- Datum: servo underside, mid-length; y lengthwise, z up, mm.
- Job: upper housing of a small servo. It closes the gears, holds the output's upper bearing and hangs the servo in its mount.
- Lower housing meets it at z 16.2, with a 13.44 wide spigot to z 17.7; M1.6 screws reach z 18.9 at x±5.5, y±15.5.
- Mount: 35.6×15.5 opening, top face z 18.4; grommets with Ø4.5 necks on 7.5×43 centres.
- Bearing 6×10×2.5 from z 25.6 at y 8.8, loaded 136 N sideways.
- Bushes Ø3.02×1.4 from z 25.6 at y−0.8 and y−8.3; shafts reach z 27.2 and 27.
- Gears: Ø13.2 at y 8.8 to z 23.45; Ø12.9 at y−0.8 to z 18.95, and Ø12.3 above it to z 25.25; Ø11.7 at y−8.3 to z 20.45.
- Horn sweeps above z 30; label 8.4×12.2×0.2 on top.
- −20 to 60 °C, crashes; 5,000 yearly.

The bearing and both bushes set the gear centres, so all three seats are milled in one set-up with the gear room. The stock is 6061-T6 bar, tumbled and anodised afterwards with the three seats plugged: the film would take about 0.01 mm off each bore, and so double the bearing's press fit.

- The ears are part of this piece, 1.6 mm thick, so the bearing's 136 N goes to the mount without a joint. Their 4.5 mm holes open to the tips through 1.8 mm slots.
- The gear room is 13.5 mm wide, 0.15 mm clear of the largest gear, and leaves 0.8 mm walls. Above z 23.8 it narrows to 12.6 mm round the smaller wheel.
- The bearing pocket ends at z 28.25, just above the flat top at 28.2. Two 0.4 mm steps round the shaft close it and leave 0.75 mm of metal over it, but 0.5 mm at its rim, outside the upper step.
- The pocket is relieved at 9 mm diameter, so only the outer ring touches.
- The corner threads are 3.4 mm deep for 2.7 mm of screw.
- The crown has sloped shoulders and a recess for the label.

The part in build123d (millimetres):

```python
"""Top cover. It is built with z = 0 at its seam, 16.2 above the servo's underside; heights named ..._Z count from the underside."""

import math
from build123d import *

ON_BASE = (Align.CENTER, Align.CENTER, Align.MIN)
CASE_W, CASE_L, CASE_H = 15.1, 35.1, 29.0
CORNER_CHAMFER = 0.8
UPPER_SEAM_Z = 16.2
TOP_Z = 28.2
LEAD_IN = 0.3
EAR_SPAN, EAR_R, EAR_Z, EAR_T = 49.2, 1.0, 18.4, 1.6
EAR_PITCH_X, EAR_PITCH_Y = 7.5, 43.0
EAR_HOLE_D, EAR_SLOT_W, EAR_LIP_R = 4.5, 1.8, 0.3
COVER_R, COVER_FRONT_R, TOP_CHAMFER = 1.5, 2.3, 0.5
KINK_Y, KINK_R, NOSE_Y, NOSE_R = 1.0, 3.0, -14.6, 2.3
CROWN_TAPER, SIDE_SLOPE, END_SLOPE = 10, 38, 32
SHOULDER_DROP, SHOULDER_FOOT_R = 5.5, 4.5
STEP_DS, STEP_H, STEP_CHAMFER = (12.5, 9.8), 0.4, 0.2
LABEL_W, LABEL_L, LABEL_R, LABEL_Y, LABEL_T, LABEL_GAP = 8.4, 12.2, 1.0, -4.7, 0.2, 0.1
STAGE_1 = (0.3, 8, 42, 0.06)  # module, pinion teeth, wheel teeth, backlash off each wheel tooth
STAGE_4 = (0.4, 16, 32, 0.015)
OUTPUT_Y = 8.8
MIDDLE_Y = OUTPUT_Y - STAGE_4[0] * (STAGE_4[1] + STAGE_4[2]) / 2
MOTOR_Y = MIDDLE_Y - STAGE_1[0] * (STAGE_1[1] + STAGE_1[2]) / 2
GEAR_ROOM_W, GEAR_ROOM_Z = 13.5, 23.8
ATTIC_W, CEILING_Z = 12.6, 25.6
RING_PRESS = 0.01
BUSH_D = 3.0
BUSH_L = 1.4
BUSH_ROOM_D, BUSH_ROOM_L = 2.8, 1.9
SHAFT_HOLE_D = 6.2
UPPER_BEARING = (6.0, 10.0, 2.5)
RELIEF_H = 0.15
UPPER_RELIEF_D = 9.0
SCREW_D = 1.6
SCREW_PITCH_X, SCREW_PITCH_Y = 11.0, 31.0
TAP_DRILL_D, TAP_L, TAP_DRILL_L = 1.25, 3.4, 4.1


def case_outline():
    with BuildSketch() as outline:
        Rectangle(CASE_W, CASE_L)
        chamfer(outline.vertices(), CORNER_CHAMFER)
    return outline.sketch


def cover_outline():
    with BuildSketch() as outline:
        Rectangle(CASE_W, CASE_L)
        fillet(outline.vertices().group_by(Axis.Y)[0], COVER_FRONT_R)
        fillet(outline.vertices().group_by(Axis.Y)[-1], COVER_R)
    return outline.sketch


def ear_outline():
    with BuildSketch() as outline:
        RectangleRounded(CASE_W, EAR_SPAN, EAR_R)
        with GridLocations(EAR_PITCH_X, EAR_PITCH_Y, 2, 2):
            Circle(EAR_HOLE_D / 2, mode=Mode.SUBTRACT)
        with GridLocations(EAR_PITCH_X, EAR_SPAN, 2, 2):
            Rectangle(EAR_SLOT_W, EAR_SPAN - EAR_PITCH_Y, mode=Mode.SUBTRACT)
        lips = [v for v in outline.vertices() if abs(abs(abs(v.X) - EAR_PITCH_X / 2) - EAR_SLOT_W / 2) < 1e-3]
        fillet(lips, EAR_LIP_R)
    return outline.sketch


def crown_outline(grow=0.0):
    """The flat top, inside its chamfer."""
    side, rear = CASE_W / 2 - TOP_CHAMFER, CASE_L / 2 - TOP_CHAMFER
    nose = side - (KINK_Y - NOSE_Y) * math.tan(math.radians(CROWN_TAPER))
    with BuildSketch() as outline:
        Polygon((nose, NOSE_Y), (side, KINK_Y), (side, rear), (-side, rear), (-side, KINK_Y), (-nose, NOSE_Y), align=None)
        for y, radius in ((NOSE_Y, NOSE_R), (KINK_Y, KINK_R), (rear, COVER_R - TOP_CHAMFER)):
            fillet([v for v in outline.vertices() if abs(v.Y - y) < 1e-3], radius)
        if grow:
            offset(amount=grow)
    return outline.sketch


def shoulder_outline(depth, clear=0.0):
    """The sloped shoulders at a depth under the top, grown by clear, which stays 0 here. They run out of the case's sides at the kink."""
    below = depth - TOP_CHAMFER
    spread = lambda slope: TOP_CHAMFER + below * math.tan(math.radians(slope)) + clear / math.cos(math.radians(slope))
    side, end = spread(SIDE_SLOPE), NOSE_Y - spread(END_SLOPE)
    radius = NOSE_R + TOP_CHAMFER + (SHOULDER_FOOT_R - NOSE_R - TOP_CHAMFER) * below / (SHOULDER_DROP - TOP_CHAMFER)
    taper = math.radians(CROWN_TAPER)
    half = lambda y: CASE_W / 2 - TOP_CHAMFER + side / math.cos(taper) + (y - KINK_Y) * math.tan(taper)
    with BuildSketch() as outline:
        Polygon((half(end), end), (half(CASE_L), CASE_L), (-half(CASE_L), CASE_L), (-half(end), end), align=None)
        fillet(outline.vertices().group_by(Axis.Y)[0], radius + clear)
    return outline.sketch


def gear_room_outline(width):
    with BuildSketch() as outline:
        SlotCenterPoint((0, (OUTPUT_Y + MOTOR_Y) / 2), (0, OUTPUT_Y), width)
    return outline.sketch


def label_outline(grow=0.0):
    with BuildSketch() as outline:
        RectangleRounded(LABEL_W + 2 * grow, LABEL_L + 2 * grow, LABEL_R + grow)
    return outline.sketch


SCREW_PLACES = [(x * SCREW_PITCH_X / 2, y * SCREW_PITCH_Y / 2) for y in (-1, 1) for x in (-1, 1)]
PIN_PLACES = [(0, MIDDLE_Y), (0, MOTOR_Y)]


def rim(builder, z, diameter=None):
    """The edges that lie at height z; with a diameter, only the circles of that size."""
    edges = builder.edges().filter_by_position(Axis.Z, z - 1e-3, z + 1e-3).filter_by(lambda e: e.bounding_box().size.Z < 1e-3)
    if diameter is None:
        return edges
    return edges.filter_by(GeomType.CIRCLE).filter_by(lambda e: abs(2 * e.radius - diameter) < 1e-3)


level = lambda z: Plane.XY.offset(z - UPPER_SEAM_Z)
with BuildPart() as cover:
    # Crown, with sloped shoulders and a chamfer round the flat top
    foot = level(TOP_Z - SHOULDER_DROP)
    extrude(foot * crown_outline(SHOULDER_DROP), SHOULDER_DROP, taper=45)
    extrude(foot * cover_outline(), SHOULDER_DROP, mode=Mode.INTERSECT)
    loft([level(TOP_Z - depth) * shoulder_outline(depth) for depth in (SHOULDER_DROP, 0)], ruled=True, mode=Mode.INTERSECT)
    extrude(foot * cover_outline(), EAR_Z + SHOULDER_DROP - TOP_Z)
    # Ears and skirt
    extrude(level(EAR_Z) * ear_outline(), EAR_T)
    extrude(case_outline(), EAR_Z - UPPER_SEAM_Z)
    # Two steps round the shaft
    for k, diameter in enumerate(STEP_DS):
        with Locations(level(TOP_Z + k * STEP_H) * Pos(0, OUTPUT_Y)):
            Cylinder(diameter / 2, STEP_H, align=ON_BASE)
        chamfer(rim(cover, TOP_Z + (k + 1) * STEP_H - UPPER_SEAM_Z, diameter), STEP_CHAMFER)
    extrude(level(TOP_Z) * Pos(0, LABEL_Y) * label_outline(LABEL_GAP), -LABEL_T, mode=Mode.SUBTRACT)
    # Gear room
    extrude(gear_room_outline(GEAR_ROOM_W), GEAR_ROOM_Z - UPPER_SEAM_Z, mode=Mode.SUBTRACT)
    chamfer(cover.faces().sort_by(Axis.Z)[0].inner_wires()[0].edges(), LEAD_IN)
    extrude(gear_room_outline(ATTIC_W), CEILING_Z - UPPER_SEAM_Z, mode=Mode.SUBTRACT)
    # Seats for the upper bearing and the bushes
    outside, width = UPPER_BEARING[1] - RING_PRESS, UPPER_BEARING[2]
    with Locations(level(CEILING_Z) * Pos(0, OUTPUT_Y)):
        for diameter, depth in ((outside, width), (UPPER_RELIEF_D, width + RELIEF_H), (SHAFT_HOLE_D, CASE_H - CEILING_Z)):
            Cylinder(diameter / 2, depth, align=ON_BASE, mode=Mode.SUBTRACT)
    with Locations(level(CEILING_Z)), Locations(*PIN_PLACES):
        Cylinder(BUSH_D / 2, BUSH_L, align=ON_BASE, mode=Mode.SUBTRACT)
        Cylinder(BUSH_ROOM_D / 2, BUSH_ROOM_L, align=ON_BASE, mode=Mode.SUBTRACT)
    chamfer(rim(cover, CEILING_Z - UPPER_SEAM_Z, outside), LEAD_IN)
    chamfer(rim(cover, CEILING_Z - UPPER_SEAM_Z, BUSH_D), LEAD_IN / 2)
    # Tapped corners
    with Locations(*SCREW_PLACES):
        Cylinder(SCREW_D / 2, TAP_L, align=ON_BASE, mode=Mode.SUBTRACT)
        Cylinder(TAP_DRILL_D / 2, TAP_DRILL_L, align=ON_BASE, mode=Mode.SUBTRACT)

result = cover.part
```
